Background: a toothed drum turns a short foam-covered belt beside a robot's track. The track's pulley drives it, and both ride on a 74.9 mm axle.

Distances are from the robot's middle plane, along the axle.

- Belt: T10, 142 mm wide, centred at 72.5 mm, with a 38° vee guide 6 mm wide and 2.2 mm high. The drum needs 30 teeth.
- Inner end: carried by a plain bush that is pressed in, 79.08 mm outside and 16 mm long, whose free end must lie at 1 mm and stand 1 mm proud.
- Outer end: meets the pulley's face at 145 mm. The pulley's own 79 mm bush sticks out 8 mm towards the drum.
- The pulley has six dogs, 8 mm wide and 6 mm long, between radii 40 and 43 mm, each in line with a tooth.
- Torque: 67 N m at the very most.
- -10 to 45 °C, grit; 100 a year.

Teeth, a vee groove and dog slots in one thin shell would need an expensive mould for 100 pieces a year. Powder-printed PA12 gives them without tooling; the inner bush seat is then bored true.

The drum runs from 2 to 145 mm. Its rim has 1.5 mm under the tooth gaps, and there are no spokes, because the axle fills the middle. A band inside each end carries the bushes. The inner seat is 79 mm across and 15 mm deep, so the 16 mm bush stands 1 mm proud. The outer seat is 79.5 mm and 8.5 mm deep, so it slips over the pulley's bush.

The six slots are 8.5 mm wide and 6.5 mm deep, which allows for printed tolerances. At 67 N m each dog takes about 270 N on 3 × 6 mm, or 15 MPa. The vee is 0.6 mm wider and deeper than the guide.

The model, in CadQuery:

```python
"""Roller core. Its inner end has a bush of its own; its outer end slips on the pulley's.

The inner end lies on z = 0, 2 mm from the robot's middle plane; z points outward along the axle.
"""

import math
import cadquery as cq

LEAD_IN = 0.5
BELT_PITCH = 10
WHEEL_UNDER, GROOVE_MOUTH, GROOVE_FLOOR, GROOVE_H = 0.925, 3.3, 1.7, 3.4  # DIN 7721, form N: the tips lie so far under the pitch circle
GUIDE_W = 6
GUIDE_ANGLE = 38
GUIDE_PLAY = 0.6
SHORT_GUIDE_H = 2.2
PULLEY_TEETH = 30
SEAL_Y = 145
SHORT_Y = SEAL_Y / 2
PULLEY_R = PULLEY_TEETH * BELT_PITCH / (2 * math.pi)
WHEEL_WALL = 1.5
PRINT_PLAY = 0.5
DOGS, DOG_W, DOG_L, DOG_R = 6, 8, 6, 43
CORE_BUSH_D = 79
CORE_BUSH_L = 16
CORE_BUSH_PROUD = 1
BUSH_STOP = (77, 2)
MIDDLE_PLAY = 2
CORE_Y = MIDDLE_PLAY / 2 + CORE_BUSH_PROUD
CORE_L, CORE_SEAT, PULLEY_SEAT = SEAL_Y - CORE_Y, CORE_BUSH_L - CORE_BUSH_PROUD, CORE_BUSH_L / 2


def turned(*points):
    """A round piece, from the corners (radius, height) of half its section."""
    return cq.Workplane("XZ").polyline(points).close().revolve(360, (0, 0), (0, 1))


def polar(radius, degrees):
    return radius * math.cos(math.radians(degrees)), radius * math.sin(math.radians(degrees))


def vee(width, depth):
    """Corners (depth, across) of a belt's guide or of its groove."""
    return [(deep, way * (width / 2 - deep * math.tan(math.radians(GUIDE_ANGLE / 2)))) for deep, way in ((-0.5, -1), (depth, -1), (depth, 1), (-0.5, 1))]


def wheel(teeth, length, guide_z, guide):
    """A T10 rim with a groove on +x and a vee for the belt's guide."""
    tip = teeth * BELT_PITCH / (2 * math.pi) - WHEEL_UNDER
    floor, vee_depth = tip - GROOVE_H, guide + GUIDE_PLAY
    wide, low, step = math.degrees(GROOVE_MOUTH / tip), math.degrees(GROOVE_FLOOR / floor), 360 / teeth
    outline = cq.Workplane("XY").moveTo(*polar(tip, -wide))
    for a in (k * step for k in range(teeth)):
        outline = (
            outline.lineTo(*polar(floor, a - low))
            .lineTo(*polar(floor, a + low))
            .lineTo(*polar(tip, a + wide))
            .threePointArc(polar(tip, a + step / 2), polar(tip, a + step - wide))
        )
    rim = outline.close().moveTo(0, 0).circle(floor - WHEEL_WALL).extrude(length)
    return rim.cut(turned(*((tip - deep, guide_z + across) for deep, across in vee(GUIDE_W + GUIDE_PLAY, vee_depth))))


RIM_D = 2 * (PULLEY_R - WHEEL_UNDER - GROOVE_H) - WHEEL_WALL  # in the middle of the wall of pulleys and cores
DOG_TURN = 180 / PULLEY_TEETH  # in line with a tooth


def bush_seat(bore, depth):
    """A band inside the rim, with a shoulder for the bush; its mouth is z = 0."""
    stop_d, stop_l = BUSH_STOP
    return turned(
        (RIM_D / 2, 0),
        (bore / 2 + LEAD_IN, 0),
        (bore / 2, -LEAD_IN),
        (bore / 2, -depth),
        (stop_d / 2, -depth),
        (stop_d / 2, -depth - stop_l),
        (RIM_D / 2, -depth - stop_l),
    )


inner_seat = bush_seat(CORE_BUSH_D, CORE_SEAT).rotate((0, 0, 0), (1, 0, 0), 180)
outer_seat = bush_seat(CORE_BUSH_D + PRINT_PLAY, CORE_BUSH_L - PULLEY_SEAT + PRINT_PLAY).translate((0, 0, CORE_L))
dogs = (
    cq.Workplane("XY", origin=(0, 0, CORE_L))
    .polarArray(DOG_R, DOG_TURN, 360, DOGS)
    .rect(2 * DOG_W, DOG_W + PRINT_PLAY)
    .extrude(-(DOG_L + PRINT_PLAY))
)

result = (
    wheel(PULLEY_TEETH, CORE_L, SHORT_Y - CORE_Y, SHORT_GUIDE_H)
    .union(inner_seat)
    .union(outer_seat)
    .cut(dogs)
)
```
